This base carries the two toothed cams of a small boat's rope cleat. Datum: deck level, midway between the pivots; the rope runs along y, loaded toward +y. Left side given, right mirrored.

- Pivot at x -13.5, with an M4 screw through it.
- Underplate: top at z 1.8, spigot 6.1 x 4 mm.
- Cap: seated at z 18.2, stem 6.1 x 7 mm.
- Cam: foot z 8.1, bore 15.9 mm; inner ledge z 12.4 to 15.4, bore 10.9 mm. A row of fifteen 2.5 mm balls runs below and above the ledge.
- Cam's stop lug: 2.4 mm wide, radius 9.5, -58° to -71° when shut, down to z 5.6, with a 2.2 mm pin on to z 1.4; swings 50° clockwise.
- Spring: 12.3 mm outside, 3.4 mm high; hooks on a 2.2 mm pin at radius 8.2, -165°.
- Steel rope pin: 2 x 11 mm, at y -10, z 6.8.
- Load: 1,424 N per cam, outward, 16° toward +y.
- Sea water, sun; 50,000 a year.

The load tries to spread and tilt two posts on a piece that must be light and rustproof. I mould it in PA6-GF30 round the rope pin, whose bed narrows to a 1.7 mm mouth and so holds it.

Each post is 10.6 mm across, which leaves 2.3 mm of wall round the cap's stem. It stands on a 15.5 mm plinth, 0.2 mm clear of the cam's bore. The plinth and the post take the cleated load off the balls. A 1 mm radius eases the plinth's root, still the most stressed place.

The underside is hollow, with a 2.1 mm top wall and sides of about 1.5 mm. Four narrow cells core out the middle and leave 3.1 mm ribs between the two spring pockets. Four 2 mm ribs round each spring back up the side that is pressed down.

The lug's slot is 2.9 mm wide and its ends stop the cam. The spring's anchor pin is tied to the wall by a short web. A notch at each end drains the pockets.

CAD program (FreeCAD, mm):

```python
"""Base."""

import FreeCAD as App
import Part
from FreeCAD import Vector
from math import asin, cos, degrees, pi, radians, sin, tan

centres = 27
pivots = [(-centres / 2, 0), (centres / 2, 0)]
draft, race_draft = 1, 0.7
end_r, end_x, end_y = 11.9, 12.5, -0.9  # the round ends stand forward of the pivots
waist_r = 100  # hollow of the front; the back is straight
plate_t = 1.8
base_top, base_edge, base_draft = 7.7, 1.8, 1.5
wall, ceiling, well_r, pocket_r = 1.6, 5.6, 6.7, 0.5  # spring pockets
rib_t, props, first_prop, prop_step = 2, 4, 52, 36  # ribs round each spring, on the side that the wedged rope presses down
cells, cell_l, cell_w, cell_pitch, cell_y = 4, 9, 1.4, 4.5, 0.2  # they core out the bridge and leave ribs from post to post
drain_w, drain_h = 2, 0.5  # one at each end
dip_r, dip_slope, dip_y = 12, 10, 6  # rope entry at the back
wear_d, wear_l, wear_chamfer, wear_y, wear_z = 2, 11, 0.2, -10, 6.8  # the pin is moulded in
wear_mouth = 1.7  # the plastic closes over the pin to this width
rest_d, rest_x = 1.5, 3.5  # holes left by the two rests that carry it in the mould
ball_d = 2.5
race_play = 0.15
end_play = 0.3
race_corner = 1.3
post_d, post_foot_d, post_bore = 10.6, 9.4, 5.3  # the bore passes a 5 mm drift, which drives the cap out for service
plinth_h, plinth_root, ledge_t, land_play = 2.2, 1, 3, 0.2  # plinth and ledge take a cleated rope's load off the balls
lip_h, lip_w = 0.3, 0.3  # on the plinth, to keep the lower row in place until the cam is on
race_floor = base_top + plinth_h
ledge_z = race_floor + ball_d
post_top = ledge_z + ledge_t + ball_d + end_play
seat_d = 6
stem_l = 7
spigot_l = 4
lead = 0.3
stem_z, spigot_z = post_top - stem_l - lead, plate_t + spigot_l + lead
neck_z = spigot_z + lead
cam_foot = 8.1
pin_d, drive_r, shut_angle, swing = 2.2, 9.5, -58, 50
lug_w, lug_arc, slot_play = 2.4, 13, 0.3
anchor_r, anchor_angle, anchor_web = 8.2, -165, (2.6, 1.2)


def polar(radius, angle):
    return Vector(radius * cos(radians(angle)), radius * sin(radians(angle)), 0)


anchor_pin = polar(anchor_r, anchor_angle)


def lean(height, angle=draft):
    return height * tan(radians(angle))


def post_r(z):
    return post_d / 2 - lean(z - race_floor, race_draft)


def race_r(z):
    """Radius of the cam's bore where a row of balls runs at height z."""
    return post_r(z) + ball_d + race_play


def outline(grow=0):
    """Plan of base and underplate."""
    r, turn_in = end_r + grow, asin(end_x / (waist_r + end_r))
    x, y = end_x - r * sin(turn_in), end_y - r * cos(turn_in)
    waist_y = end_y - (waist_r + end_r) * cos(turn_in) + waist_r - grow
    front_right, front_left = Vector(x, y, 0), Vector(-x, y, 0)
    back_right, back_left = Vector(end_x, end_y + r, 0), Vector(-end_x, end_y + r, 0)
    return Part.Wire([
        Part.Arc(front_right, Vector(end_x + r, end_y, 0), back_right).toShape(),
        Part.LineSegment(back_right, back_left).toShape(),
        Part.Arc(back_left, Vector(-end_x - r, end_y, 0), front_left).toShape(),
        Part.Arc(front_left, Vector(0, waist_y, 0), front_right).toShape(),
    ])


def stop_slot():
    """Plan of the slot in which the left cam's lug swings, about its pivot."""
    short = degrees(slot_play / drive_r)
    first, last = shut_angle + short - lug_arc - swing, shut_angle - short
    middle = (first + last) / 2
    half_w = lug_w / 2 - lean(cam_foot - ceiling) + slot_play
    inner, outer = drive_r - half_w, drive_r + half_w

    def cap(angle, side):
        return polar(drive_r, angle) + polar(half_w, angle + side * 90)

    return Part.Wire([
        Part.Arc(polar(outer, first), polar(outer, middle), polar(outer, last)).toShape(),
        Part.Arc(polar(outer, last), cap(last, 1), polar(inner, last)).toShape(),
        Part.Arc(polar(inner, last), polar(inner, middle), polar(inner, first)).toShape(),
        Part.Arc(polar(inner, first), cap(first, -1), polar(outer, first)).toShape(),
    ])


def edges_at(shape, z):
    """Edges whose middle lies at height z."""
    return [e for e in shape.Edges if abs(e.CenterOfMass.z - z) < 0.01]


def rounded(plan, first=0):
    """Outline of a plan with its corners rounded, leaving out those before the first in order of y."""
    block = plan.extrude(Vector(0, 0, -1))
    corners = sorted(edges_at(block, -0.5), key=lambda e: e.CenterOfMass.y)
    block = block.makeFillet(pocket_r, corners[first:])
    return max(block.Faces, key=lambda f: f.CenterOfMass.z).OuterWire


def drafted(wire, height, angle):
    """Solid on a plan at the ceiling, narrowing by the angle over the height (down if negative)."""
    end = wire.makeOffset2D(-lean(abs(height), angle), join=2).Wires[0]
    solid = Part.makeLoft([wire, end.translated(Vector(0, 0, height))], True, True)
    return solid.translated(Vector(0, 0, ceiling))


pivot_x, pivot_y = pivots[0]
pivot = Vector(pivot_x, pivot_y, 0)
depth = ceiling - plate_t


def turned(points):
    """Solid turned about the left pivot, from the radii and heights of its section."""
    section = Part.Face(Part.makePolygon([Vector(r, 0, z) for r, z in points]))
    return section.revolve(Vector(0, 0, 0), Vector(0, 0, 1), 360).translated(pivot)


base = Part.makeLoft(
    [
        outline().translated(Vector(0, 0, plate_t)),
        outline(-lean(base_top - plate_t, base_draft)).translated(Vector(0, 0, base_top)),
    ],
    True,
    True,
)
base = base.makeFillet(base_edge, edges_at(base, base_top))
dip_sin, dip_cos = sin(radians(dip_slope)), cos(radians(dip_slope))
dip = Part.makeCylinder(
    dip_r,
    end_r,
    Vector(0, dip_y + dip_r * dip_sin, base_top + dip_r * dip_cos),
    Vector(0, dip_cos, -dip_sin),
)
base = base.cut(dip)

# spring pockets with their ribs, and the ribbed bridge between them; drains
ribs = [
    Part.makePlane(well_r, rib_t, Vector(well_r, -rib_t / 2, 0))
    .rotated(Vector(0, 0, 0), Vector(0, 0, 1), first_prop + i * prop_step)
    .translated(pivot)
    for i in range(props)
]
bridge = Part.makePlane(2 * centres, 2 * centres, Vector(pivot_x + well_r, -centres, 0))
pocket = Part.Face(outline(-wall)).cut([bridge] + ribs).Faces[0]
cell = Part.makePlane(cell_l, cell_w, Vector(-cell_l / 2, -cell_w / 2, 0))
# the lowest corner is where the round end runs smoothly into the waist
base = base.cut(drafted(rounded(pocket, 1), -depth, -draft))
cell_core = drafted(rounded(cell), -depth, -draft)
for i in range(cells):
    base = base.cut(cell_core.translated(Vector(0, cell_y + (i - (cells - 1) / 2) * cell_pitch, 0)))
base = base.makeFillet(0.8 * pocket_r, edges_at(base, ceiling))
base = base.cut(
    Part.makeBox(
        3 * wall,
        drain_w,
        2 * drain_h,
        Vector(-end_x - end_r - 1.5 * wall, -drain_w / 2, plate_t - drain_h),
    )
)

# the left side, mirrored at the end: a post on its plinth, with a seat at each end
plinth_r = race_r(race_floor) - land_play
under = (post_foot_d / 2 + lean(ceiling - plate_t), ceiling)
step = (plinth_r + lean(plinth_h, race_draft), base_top)
root = (post_d / 2, race_floor)
reach = step[0] + 1.05 * plinth_root
post = turned([
    (0, plate_t), (post_foot_d / 2, plate_t), under, (reach, ceiling), (reach, base_top), step,
    (plinth_r, race_floor + lip_h), (plinth_r - lip_w, race_floor + lip_h),
    (plinth_r - lip_w - lip_h, race_floor), root, (post_r(post_top - lead), post_top - lead),
    (post_r(post_top) - lead, post_top), (0, post_top), (0, plate_t),
])
for (r, z), fillet_r in ((under, pocket_r), (root, race_corner), (step, plinth_root)):
    corner = min(edges_at(post, z), key=lambda e: abs(e.Length - 2 * pi * r))
    post = post.makeFillet(fillet_r, [corner])
base = base.fuse(post)
bore = turned([
    (0, plate_t), (seat_d / 2, plate_t), (seat_d / 2, spigot_z), (post_bore / 2, neck_z),
    (post_bore / 2 + lean(stem_z - neck_z), stem_z), (seat_d / 2, stem_z), (seat_d / 2, post_top), (0, post_top),
    (0, plate_t),
])
base = base.cut(bore)

# anchor pin of the spring, tied to the wall, and the slot whose ends stop the cam's lug
pin_x, pin_y = pivot_x + anchor_pin.x, pivot_y + anchor_pin.y
pin = Part.makeCone(
    pin_d / 2 - lean(depth, race_draft), pin_d / 2, depth, Vector(pin_x, pin_y, plate_t)
)
web = Part.makePlane(
    anchor_web[0], anchor_web[1], Vector(pin_x - anchor_web[0], pin_y - anchor_web[1] / 2, 0)
).OuterWire
base = base.fuse(pin).fuse(drafted(web, -depth, race_draft))
slot = stop_slot()
for height in (-depth, depth):
    base = base.cut(drafted(slot, height, -draft).translated(pivot))

# bed of the wear pin, whose mouth is narrower than the pin
mouth_l = wear_l + 2 * wear_chamfer
base = base.cut(
    Part.makeBox(
        mouth_l,
        wear_mouth,
        wear_d / 2,
        Vector(-mouth_l / 2, wear_y - wear_mouth / 2, base_top - wear_d / 4),
    )
)
wear_pin = Part.makeCylinder(
    wear_d / 2, wear_l, Vector(-wear_l / 2, wear_y, wear_z), Vector(1, 0, 0)
)
wear_pin = wear_pin.makeChamfer(wear_chamfer, [e for e in wear_pin.Edges if e.isClosed()])
base = base.cut(wear_pin)
rest_h = wear_z - plate_t
rest = Part.makeCone(
    rest_d / 2, rest_d / 2 - lean(rest_h), rest_h, Vector(-rest_x, wear_y, plate_t)
)
base = base.cut(rest)
base = base.cut(
    Part.makeBox(3 * centres, 3 * centres, 3 * centres, Vector(0, -1.5 * centres, -1.5 * centres))
)

result = base.fuse(base.mirror(Vector(0, 0, 0), Vector(1, 0, 0))).removeSplitter()
Part.show(result)
```
